The arm of a subsea camera boom is made of two parallel aluminium plates, each 84 mm wide and 8 mm thick, with pivots 850 mm apart. On their own they are limp sideways. Design the piece that joins them along one edge.

- Inner faces of the plates: 97 mm apart.
- Keep 125 mm round each pivot's centre free for the parts that turn there.
- The slewing drive can load the arm sideways with 800 N m at its root.
- The forearm hangs plumb from the outer pivot, with the camera 1.09 m below it. A side load on the camera twists the arm too.
- The arm is lifted by a small cylinder, so weight matters.
- Seawater on all sides; no closed spaces.
- Number needed: four a year.

Two loose plates would bend sideways one by one. Each has a section modulus of 84 x 8² / 6 = 896 mm³, so 800 N m would mean about 450 MPa, far beyond the aluminium. Tied together they work as the flanges of one beam 105 mm deep between their middles, and the same moment gives about 12 MPa. In the untied ends each plate still bends alone: 800 / 0.85 / 2 = 470 N on 145 mm, or 76 MPa.

Twist is what the arm does not stand at the drive's full 800 N m. If the camera is caught while the boom slews, 800 / 0.85 = 940 N acts 1.09 m below the arm and twists it with about 1025 N m. The plates and one web form an open channel, with a torsion constant of (2 x 84 + 97) x 8³ / 3 = 45,200 mm⁴. The shear stress would be 1,025,000 x 8 / 45,200 = 181 MPa, and 5052-H32 yields in shear at about 110 MPa. A second web would close the channel, but the lifting cylinder passes through the open edge. So the designer of the slewing drive is asked to limit it to 150 N m, standing still as well as turning: its load-holding valves lock the boom, and a vehicle that drifts with the camera caught would twist the arm just as badly. The drive gives its 800 N m at 100 bar, so relief valves between its two chambers, one each way and set to 18 bar, keep it below 150 N m as it turns. Friction makes a standing drive hold more than it gives, so they are set lower still, until the standing boom, with its arm level, gives way to 175 N sideways at the outer pivot. The load-holding valves must be set to open below that pressure. The web is drawn for this limit: at 150 N m the twist is 192 N m and the shear stress 34 MPa, which the plate bears even where the welds have softened it. The drive still lacks the relief valves and both settings, and until it has them the boom must not go to work. Nor can any valve give way where the drive lies on a stop, at either end of its turn. So the boom is worked at least 10 degrees short of the stops: with the arm level, that leaves about 150 mm of drift at the outer pivot, and past that the arm can still yield.

So the web is a flat plate, 97 mm wide to fit between the inner faces. At 560 mm it is as long as the pivots sensibly allow: centred on the arm, it ends 145 mm from each, 20 mm outside the free room.

It is laser-cut from 8 mm 5052-H32, the same thickness as the arm's plates, which suits the welds. One web leaves the arm open on the other side, so nothing traps water. Three 40 mm holes, 180 mm apart, take out 80 g and leave 57 mm of width. The corners are rounded to 3 mm.

CAD program (build123d, mm):

```python
"""Arm web."""

from build123d import *

ARM_L = 850
ARM_T = 8
Y_ARM = 52.5
HANGING = (Align.CENTER, Align.CENTER, Align.MAX)
CUT = Mode.SUBTRACT


def on(place, points, z=0):
    return [place * Pos(x, y, z) for x, y in points]


def grid(xs, ys):
    return [(x, y) for x in xs for y in ys]


def drill(spots, diameter, depth):
    """Holes from each spot along its -z."""
    if spots:
        with Locations(*spots):
            Cylinder(diameter / 2, depth, align=HANGING, mode=CUT)


size = (ARM_L - 290, 2 * Y_ARM - ARM_T)
holes = grid((-180, 0, 180), (0,))
diameter = 40
thickness = ARM_T
radius = 3

with BuildPart() as part:
    with BuildSketch():
        RectangleRounded(*size, radius)
    extrude(amount=thickness / 2, both=True)
    drill(on(Pos(0, 0, thickness / 2), holes), diameter, thickness)

result = part.part
```
